Two side arms join the digging lip of a shaking beach sieve to its rear pivot; with 40 sieves a year that makes 80. Let s run up the slope along the arm's lower edge and n stand square to it. A lip bar 40 mm wide lies under that edge at s 36, and a 20 mm square bar at s 152, which ends flush with the arm's outer face. A lifting link is held by an M8 screw at (150, 12), with a 28 mm washer against that face. The pivot is a 20 mm tube, with a 3 mm wall and no holes, that butts against the arm's inner face at (721, -12). The digging edge is at (-5, -12) and meets up to 300 N along the sand, which may all fall on one arm; the slope reaches 15 degrees. Shaking goes on at 30 Hz, in salt water and sand.

Most of the digging force runs along the arm, so a flat plate on edge suits it: 6 mm 5052-H32, laser-cut and welded to the bars and the tube. Both sides use the same plate.

The front is a strip 35 mm high with a round nose, which has no corner to catch litter. The weakest section is at the link's hole. The force square to the arm gives 78 N x 155 mm = 12 N m, and the force along it, about 30 mm below the middle, adds 9 N m. On roughly 1,000 mm³ that is 21 MPa, and the push along the arm adds 2 MPa. A single hard pull of 23 MPa does no harm, as 5052 softened by welding yields only at about 65 MPa. Shaking is another matter: the square bar is welded to the lower edge of this same section, and such welds in aluminium stand swings of about 20 MPa for 2 million cycles, which 30 Hz makes in 19 hours, and only about 10 MPa for good. How much of the load swings with each shake is not known. It must be measured with a strain gauge beside that weld on the first sieve; above 10 MPa the strip must be made higher there.

The lower edge is straight where it rests on the two bars. Behind s 562 the strip widens into a pad that drops to n -56. It surrounds the tube's end with metal, so the weld can run all round. But the two arms then close the tube's ends, and without a vent the hot air would blow through the last of the weld. So the plate has an 8 mm hole at (721, -12), inside the tube's 14 mm bore, which is plugged after painting. The link's hole is 8.4 mm, close on the M8 screw, to limit play. The link's washer reaches 2 mm below the lower edge, so any weld between arm and square bar on the outer face is ground flush.

The part in FreeCAD (millimetres):

```python
"""Sieve arm."""

import FreeCAD as App
import Part
from FreeCAD import Vector

PLATE = 6
CLEAR = {3: 3.4, 4: 4.5, 5: 5.5, 6: 6.6, 8: 9, 10: 11, 12: 12.5}  # clearance holes
ARM_H = 35
ARM_NOSE = 19
ARM_PAD = [(622, 0), (713, -56), (854, -37), (854, 77), (562, ARM_H)]
LINK_FOOT = (150, 12)
SIEVE_PIVOT = (721, -12)

points = [Vector(x, y, 0) for x, y in [(ARM_NOSE, 0), *ARM_PAD, (ARM_NOSE, ARM_H)]]
nose = Part.Arc(points[-1], Vector(ARM_NOSE - ARM_H / 2, ARM_H / 2, 0), points[0])
outline = Part.Wire(Part.makePolygon(points).Edges + [nose.toShape()])
arm = Part.Face(outline).extrude(Vector(0, 0, PLATE))

pad_end = max(x for x, y in ARM_PAD)
corners = [
    e
    for e in arm.Edges
    if abs(e.CenterOfMass.x - pad_end) < 1e-3 and abs(e.CenterOfMass.z - PLATE / 2) < 1e-3
]
arm = arm.makeFillet(3, corners)

arm = arm.cut(Part.makeCylinder(CLEAR[8] / 2 - 0.3, PLATE + 2, Vector(*LINK_FOOT, -1)))
arm = arm.cut(Part.makeCylinder(4, PLATE + 2, Vector(*SIEVE_PIVOT, -1)))  # vent of the welded tube

result = arm
Part.show(result)
```
